Design the recess behind a small hinged flap at the front of a lab instrument. It holds four hand keys and the flap's latch, and hinges the flap.

- Datum: the base's front left corner, on the bench. The front cover is 1.5 thick, and its opening reaches up to z = 82.
- Flap: x = 25.5 to 148.5, turning 90 degrees on a 4 mm pin at y = 8.5, z = 27.
- Keys: M7 barrels at z = 49, x = 49.5, 74.5, 99.5 and 124.5.
- Latch: M10 barrel at x = 87, z = 71. Its body stands 16 ahead of its wall, and must end 6 behind the cover's front.
- Floor: steel, top at z = 21.2, cut away in front for the flap's swing. A nut 8.7 across stands on it at (57, 33).
- Loads: finger pushes on keys and latch.
- 200 a year, indoors.

Keys, latch and hinge must keep their places to each other, so one piece of 1.21 mm steel carries them all. It is laser-cut, bent to a U seen from above, spot-welded to the floor and coated with it.

The latch sets the depth: 6 + 16 puts the back wall's front face at y = 22. The sides stand 124 apart inside, which leaves the flap 0.5 mm at each end, and have 4.2 mm holes for the pin. They stop 1 mm behind the cover. The walls reach z = 85, above the opening, so nobody looking straight in sees past them; the top stays open.

A foot is bent back from the rear wall along the floor to y = 44. It takes the finger's push, and doubles the floor just behind the part that is cut away. A 10.5 mm hole clears the nut. Slots of 1.5 mm beside the foot let it bend without tearing the wall.

The model, in CadQuery:

```python
"""Key box."""

import cadquery as cq

SHIM = 0.76
THIN = 1.21
MEDIUM = 1.52
THICK = 2.28
BEND_R = {SHIM: 1, THIN: 1.5, MEDIUM: 2, THICK: 2.5}
RELIEF = 1.5  # slot beside a flange that ends inside its blank
CLEAR = {3: 3.4, 4: 4.5, 5: 5.5, 6: 6.6, 10: 10.5}
BASE_W = 540
BASE_D = 408
FLOOR_Z = 20
FLOOR_TOP = FLOOR_Z + THIN
FEET = [(x, y) for x in (57, BASE_W - 57) for y in (33, BASE_D - 33)]
FLAP_X0 = 25.5
FLAP_X1 = 148.5
FLAP_X = (FLAP_X0 + FLAP_X1) / 2
EAR_PLAY = 0.5
PIVOT_Y = 8.5
PIVOT_HOLE = 4.2
PIVOT_Z = FLOOR_Z + PIVOT_Y - MEDIUM  # the open flap's tail lies against the floor
KEY_X0, KEY_X1, KEY_Y, KEY_TOP = FLAP_X0 - EAR_PLAY, FLAP_X1 + EAR_PLAY, 22, 85
KEYS, KEY_HOLE, LATCH_Z = [(FLAP_X + 25 * (k - 1.5), 49) for k in range(4)], 7.2, 71


def slab(x0, x1, y0, y1, z0, z1):
    return cq.Workplane(origin=(x0, y0, z0)).box(x1 - x0, y1 - y0, z1 - z0, centered=False)


def bend(t):
    """How far a bend reaches from the outer corner."""
    return BEND_R[t] + t


left, right, back = KEY_X0 - THIN, KEY_X1 + THIN, KEY_Y + THIN
foot, heel = (KEY_X0 + 6, KEY_X1 - 6), FEET[0][1] + 11  # the foot doubles the floor behind the flap's opening

# back and ears
outside = slab(left, right, MEDIUM + 1, back, FLOOR_TOP, KEY_TOP).edges("|Z and >Y").fillet(bend(THIN))
inside = slab(KEY_X0, KEY_X1, MEDIUM + 1, KEY_Y, FLOOR_TOP, KEY_TOP).edges("|Z and >Y").fillet(BEND_R[THIN])
part = outside.cut(inside)
part = part.cut(slab(foot[0] - RELIEF, foot[1] + RELIEF, KEY_Y, back, FLOOR_TOP, FLOOR_TOP + bend(THIN) + 1))

# foot
under = slab(*foot, KEY_Y, heel, FLOOR_TOP, FLOOR_TOP + 10).edges("|X and <Y and <Z").fillet(bend(THIN))
over = slab(*foot, back, heel, FLOOR_TOP + THIN, FLOOR_TOP + 10).edges("|X and <Y and <Z").fillet(BEND_R[THIN])
part = part.union(under.cut(over))

# holes for the base's foot, the flap's pivot, the keys and the latch
part = part.cut(
    cq.Workplane("XY", origin=(0, 0, FLOOR_TOP)).pushPoints(FEET[:1]).circle(CLEAR[10] / 2).extrude(THIN)
)
part = part.cut(
    cq.Workplane("YZ", origin=(left, 0, 0))
    .pushPoints([(PIVOT_Y, PIVOT_Z)])
    .circle(PIVOT_HOLE / 2)
    .extrude(right - left)
)
part = part.cut(cq.Workplane("XZ", origin=(0, back, 0)).pushPoints(KEYS).circle(KEY_HOLE / 2).extrude(THIN))
part = part.cut(
    cq.Workplane("XZ", origin=(0, back, 0)).pushPoints([(FLAP_X, LATCH_Z)]).circle(CLEAR[10] / 2).extrude(THIN)
)

result = part
```
